Inside a small rolling cat ball, one piece must hold motor, cell, ballast and circuit board, and close the gear case. Datum is the ball's centre, mm, z forward, -y down. It drops into a recess of radius 15.3 with its floor at z = -7.2, between screw bosses of radius 1.7 at x = ±14.9. The 10 × 8 × 12 motor faces back at (0, -7.2, -6), with a 4 × 0.8 nose and a pinion behind. Gear pins of 1 mm end at z = -6.7, -7.5 and -7.3, at (6.77, -4.74), (6.77, 2.46) and (0, 0); their gears start at z = -7.6, -9.3 and -11, and the last floats 0.2 each way with the ball's shell, which it turns. The cell is 22 × 5 × 12, is stuck on by a 0.5 thick foam pad and may swell. Ballast of radius 15.1 rests at z = -2.1, below the motor and beside it. The board's underside is at z = 9.7, and its USB socket at y = -2.5 is pushed with 20 N. The case's lid clamps the board at (±8.83, -3.21), where the board has 1.3 mm holes, and at (0, 9.4); the lid's fingers keep motor and ballast from coming forward. Falls from a table are normal; 300,000 a year.

Motor and gear pins have to keep their centres, so both are located in one ABS moulding. Its 1.2 mm plate has a radius of 15.28, which leaves 0.02 mm a side in the recess, and the screw bosses stop it turning. The motor's nose is piloted as closely.

A 7 mm high sleeve follows the can's flats, and four small crush ribs bite 0.03 mm to take up its play. On the back, bosses reach towards the gears and shut in the pins' front ends.

The cell stands on edge in a 24 × 6 mm pocket, which leaves it room to swell. From the pocket's wall a 5 mm wide blade rises to the board, straight behind the USB socket. Its tip of about 4.8 mm² takes the 20 N at 4 MPa. Three posts hold the board, two of them with pegs. A curved rib 3.9 mm high carries the ballast. Nothing is undercut, so the mould opens straight.

CAD program (build123d, mm):

```python
"""Motor carrier."""

import math
from build123d import *

DRAFT = 0.6  # degrees, on ribs, bosses and bores
SLOPE = math.tan(math.radians(DRAFT))
FIT = 0.1  # play a side where mouldings run or slide
PILOT_FIT = 0.02  # play a side where they place the gears
END_FLOAT = 0.2  # of the core in the shell, each way
WALL = 1.0  # core mouldings
ROOT = 0.3  # radius of the inside corners that carry load
MODULE, PINION_TEETH, WHEEL_TEETH = 0.3, 12, 36
CENTRES = MODULE * (PINION_TEETH + WHEEL_TEETH) / 2
END_PLAY = 0.15  # at each end of a cluster gear
LEVEL_Z, LEVEL_STEP = -7.6, 1.7  # front face of the first wheel, and from each wheel to the next
MOTOR_ANGLE, IDLER_ANGLE = -90, 20  # motor and second idler; the first closes their rhombus, its pinion 0.45 clear of the output wheel
PIN_D, PIN_L, PIN_BOSS_D = 1, 8, 2.5  # ISO 2338 pins
PINS_Z = (-14.7, -15.5, -15.3)  # their rear ends: first idler, second idler, output
PIN_PLAY, PIN_END = 0.01, 0.3  # the pins are a push fit in their seats, and are shut in at both ends
DRUM_R, DRUM_END_R = 17.2, 16.3  # outside of the case round the carrier: at its widest, and at the ledge that the carrier sits on
DECK_Z, PLATE = -6, 1.2  # motor carrier
LEDGE_Z = DECK_Z - PLATE
GATE_FLAT = 0.6  # on the carrier's rim, so that the gate's vestige stays clear of the pilot
SCREW_X = 14.9
BOSS_R = 1.6
SLEEVE_H, SLEEVE_WALL = 7, 1.15  # round the motor
CRUSH_D, CRUSH = 0.8, 0.03  # four ribs in the sleeve grip the can
CELL_WALL, CELL_WALL_H, BLADE_W = 1.4, 6, 5
POCKET_L, POCKET_WALL, POCKET_PLAY = 24, 1, 0.5  # round the cell, with room for it to swell and 1.5 more at its board
POST_CIRCLE_R, POST_ANGLES, POST_D, PEG_D = 9.4, (200, 340, 90), 2.4, 1.2  # the first two carry pegs
BALLAST_Z, SEAT_R, SEAT_ARC = -2.1, 12.75, 110  # it stands on a curved rib, so far forward that the ball balances with its axis level
FINGER_T = 1.1
MOTOR_D = 10
MOTOR_FLATS = 8
MOTOR_NOSE_D = 4
MOTOR_NOSE_L = 0.8
CELL_T = 5
PAD_T = 0.5
BOARD_T = 0.8
BOARD_Z = 9.7


def polar(r, angle):
    return (r * math.cos(math.radians(angle)), r * math.sin(math.radians(angle)))


MOTOR_AT = polar(CENTRES, MOTOR_ANGLE)
IDLER_AT = polar(CENTRES, IDLER_ANGLE)
IDLERS_AT = [(MOTOR_AT[0] + IDLER_AT[0], MOTOR_AT[1] + IDLER_AT[1], LEVEL_Z), (*IDLER_AT, LEVEL_Z - LEVEL_STEP)]
OUTPUT_Z = LEVEL_Z - 2 * LEVEL_STEP
GEARS_AT = [*IDLERS_AT, (0, 0, OUTPUT_Z)]
CARRIER_R = DRUM_END_R - WALL - PILOT_FIT
POSTS_AT = [polar(POST_CIRCLE_R, angle) for angle in POST_ANGLES]
CELL_WALL_Y = MOTOR_AT[1] + MOTOR_FLATS / 2 + 2 * FIT + CELL_WALL  # the face that the pad sticks to
FOOT = (Align.CENTER, Align.CENTER, Align.MIN)
HEAD = (Align.CENTER, Align.CENTER, Align.MAX)


def corners(section, *points):
    """The corners of a section nearest to the given points."""
    return [section.vertices().sort_by_distance((*point, 0))[0] for point in points]


def feet(part, z, d):
    """The circles at height z where bosses of about the diameter d meet their floor."""
    return part.edges().filter_by(GeomType.CIRCLE).filter_by(lambda edge: abs(edge.arc_center.Z - z) < 0.01 and abs(2 * edge.radius - d) < 0.4 and edge.is_closed)


def motor_outline(grow=0.0):
    """The section of the motor's can, a circle with two flats, grown all round."""
    with BuildSketch() as outline:
        Circle(MOTOR_D / 2 + grow)
        Rectangle(2 * MOTOR_D, MOTOR_FLATS + 2 * grow, mode=Mode.INTERSECT)
    return outline.sketch


def screw_bays(r, reach):
    """Two bays, round about the screws and running out to `reach` from the axis."""
    with BuildSketch() as bays:
        with PolarLocations(SCREW_X, 2):
            Circle(r)
            Rectangle(reach - SCREW_X, 2 * r, align=(Align.MIN, Align.CENTER))
    return bays.sketch


reach, wall_y = BOARD_Z - DECK_Z, CELL_WALL_Y - CELL_WALL / 2
pocket_w = PAD_T + CELL_T + POCKET_PLAY
deck = Plane.XY.offset(DECK_Z)
with BuildPart() as carrier:
    extrude(deck * Pos(*MOTOR_AT) * motor_outline(FIT / 2 + SLEEVE_WALL), SLEEVE_H, taper=DRAFT)
    extrude(deck * Pos(*MOTOR_AT) * motor_outline(FIT / 2), SLEEVE_H, taper=-DRAFT, mode=Mode.SUBTRACT)
    chamfer(carrier.faces().sort_by(Axis.Z)[-1].inner_wires().edges(), 0.3)
    with Locations((*MOTOR_AT, DECK_Z)):
        for across, angle in ((MOTOR_D, 0), (MOTOR_FLATS, 90)):
            with PolarLocations((across + CRUSH_D) / 2 - CRUSH, 2, angle):
                Cylinder(CRUSH_D / 2, SLEEVE_H - 2, align=FOOT)
                with Locations((0, 0, SLEEVE_H - 2)):
                    Cone(CRUSH_D / 2, CRUSH_D / 4, 1, align=FOOT)
    with BuildSketch(Plane.XZ) as plate:
        Polygon((0, LEDGE_Z), (CARRIER_R, LEDGE_Z), (CARRIER_R, DECK_Z), (0, DECK_Z), align=None)
        chamfer(corners(plate, (CARRIER_R, LEDGE_Z)), ROOT)
    revolve(axis=Axis.Z)
    extrude(deck * screw_bays(BOSS_R + 0.1 + PILOT_FIT, DRUM_R), -PLATE, mode=Mode.SUBTRACT)  # the screw bosses clock it
    with Locations((0, CARRIER_R - GATE_FLAT, LEDGE_Z)):
        Box(CARRIER_R, GATE_FLAT + FIT, PLATE, align=(Align.CENTER, Align.MIN, Align.MIN), mode=Mode.SUBTRACT)
    with BuildSketch(Plane.XZ.rotated((0, 0, MOTOR_ANGLE - SEAT_ARC / 2))):  # the ballast's seat
        with Locations((SEAT_R, DECK_Z)):
            Trapezoid(FINGER_T, BALLAST_Z - DECK_Z, 90 - DRAFT, align=(Align.CENTER, Align.MIN))
    revolve(axis=Axis.Z, revolution_arc=SEAT_ARC)
    with BuildSketch(deck):  # cell pocket
        with Locations((0, CELL_WALL_Y - CELL_WALL)):
            RectangleRounded(POCKET_L + 2 * POCKET_WALL, CELL_WALL + pocket_w + POCKET_WALL, CELL_WALL, align=(Align.CENTER, Align.MIN))
    extrude(amount=CELL_WALL_H, taper=DRAFT)
    with BuildSketch(deck):
        with Locations((0, CELL_WALL_Y)):
            RectangleRounded(POCKET_L, pocket_w, POCKET_PLAY, align=(Align.CENTER, Align.MIN))
    extrude(amount=CELL_WALL_H, taper=-DRAFT, mode=Mode.SUBTRACT)
    with BuildSketch(deck.offset(CELL_WALL_H)):  # blade that backs the board under the USB socket
        with Locations((0, wall_y)):
            Rectangle(BLADE_W, CELL_WALL - 0.2)
    extrude(amount=reach - CELL_WALL_H, taper=DRAFT)
    with Locations(*[(x, y, DECK_Z) for x, y in POSTS_AT]):
        Cone(POST_D / 2 + reach * SLOPE, POST_D / 2, reach, align=FOOT)
    with Locations(*[(x, y, BOARD_Z) for x, y in POSTS_AT[:2]]):
        Cone(PEG_D / 2, PEG_D / 2 - 0.1, BOARD_T - FIT, align=FOOT)
    with Locations(Location((*MOTOR_AT, LEDGE_Z), (180, 0, 0))):  # the motor's nose is piloted here; the counterbore clears the pinion
        CounterBoreHole(MOTOR_NOSE_D / 2 + PILOT_FIT, MOTOR_NOSE_D / 2 + 0.5, PLATE - MOTOR_NOSE_L, PLATE)
    with Locations((*MOTOR_AT, DECK_Z)):
        CounterSinkHole(MOTOR_NOSE_D / 2, MOTOR_NOSE_D / 2 + 0.2, PLATE, 90)
    for (x, y, z), pin_z, end_play in zip(GEARS_AT, PINS_Z, (END_PLAY, END_PLAY, END_FLOAT + FIT)):  # the output's boss stands clear, so that the shell's thrust faces meet first
        with Locations(Location((x, y, z + end_play), (180, 0, 0))):
            Cone(PIN_BOSS_D / 2 + 0.05, PIN_BOSS_D / 2, LEDGE_Z - z - end_play, align=HEAD)
            CounterSinkHole((PIN_D + PIN_PLAY) / 2, PIN_D / 2 + 0.2, pin_z + PIN_L + PIN_END - z - end_play, 90)
    fillet(feet(carrier, LEDGE_Z, PIN_BOSS_D), ROOT / 2)
    fillet(feet(carrier, DECK_Z, POST_D), 2 * ROOT)

result = carrier.part
```
